A fire partition divides a battery container into an equipment room and a battery room. It ends below the roof, and a beam has to close its top and hold it upright.

Lengthwise positions count from the partition's face toward the equipment room.

- The partition is 53 mm thick: steel sheet, rock wool, steel sheet. It is 2114 mm wide and 2525 mm high.
- The battery room's ceiling lining starts at 56 mm, level with the partition's top.
- The roof's underside is 130 mm above the partition's top and must stay free. Over the beam a hollow roof rib raises it to 148 mm, along the middle 1950 mm.
- The top side rails of the container, 2114 mm apart, take the beam's ends.

If battery gas ignites, vents open at 5 kPa. Until then the partition is pushed toward the equipment room, and its top edge passes on up to 5 kPa x 2.114 x 2.525 / 2 = 13.3 kN. The complete wall has to hold back a fire for 60 minutes.

We make 200 containers a year, each with one beam.

The push on the partition decides this beam: 13.3 kN sideways, spread over 2114 mm. A rectangular tube 60 mm wide and 120 mm high with a 2 mm wall has a section modulus of about 15,100 mm³ in that direction. The stress is 13,300 x 2114 / 8 / 15,100 = 233 MPa, so I choose S355, not a mild steel. The partition's side edges will take part of the load; the real pressure still has to be tested.

The 60 mm width covers the partition's 53 mm, with 4 mm over on the equipment side and 3 mm on the other. It thus lids the rock wool's upper edge and ends where the ceiling lining begins. The 120 mm height leaves 10 mm under the roof at the beam's ends, and 28 mm under the rib.

The tube is sawn to 2114 mm, welded between the side rails and to the partition's sheet, and painted with the shell. It needs no holes.

Left open, the slot over the beam lets flames and smoke pass between the equipment room and the space above the battery room's ceiling. So after painting we pack it from the equipment room with rock wool, over the beam's full length, 10 mm high at the ends and 28 mm under the rib. The wool fills 50 mm of the beam's 60 mm width, and elastic fire-rated sealant the last 10 mm. Both yield, so the roof can still give. The tube itself is hollow, bare steel and lets heat through; whether the complete wall then holds back a fire for 60 minutes still has to be shown in a fire test.

The model, in OpenSCAD:

```openscad
// Roof beam.
// x runs across the container, from one side rail to the other. y = 0 is the beam's battery side,
// 56 mm from the partition's face toward the equipment room, and y counts toward that room.
// z = 0 is the partition's top. BEAM_X counts from the container's end, where that face lies at 6180.

$fn = 96;

function span(ends) = ends[1] - ends[0];

W = 2438;
CORNER_W = 162;
INNER = CORNER_W;  // inner face of rails and posts
TOP_Z = [2730, 2870];
ROOM_Y = [INNER, W - INNER];
CEILING = 2740;
BEAM_X = [6176, 6236];
BEAM_WALL = 2;

d = span(BEAM_X);
h = TOP_Z[1] - CEILING - 10;  // the slot under the roof is packed with rock wool and sealed after painting
wall = BEAM_WALL;
length = span(ROOM_Y);

// Rectangle with rounded corners, one corner of its box at the origin.
module rounded_rectangle(w, h, r) {
    offset(r = r) offset(delta = -r) square([w, h]);
}

// Section of a rectangular tube, one corner at the origin.
module hollow(w, h, wall) {
    difference() {
        rounded_rectangle(w, h, 2 * wall);
        translate([wall, wall])
            rounded_rectangle(w - 2 * wall, h - 2 * wall, wall);
    }
}

// The section lies in (y, z) and runs toward +x.
rotate([90, 0, 90])
    linear_extrude(height = length)
        hollow(d, h, wall);
```
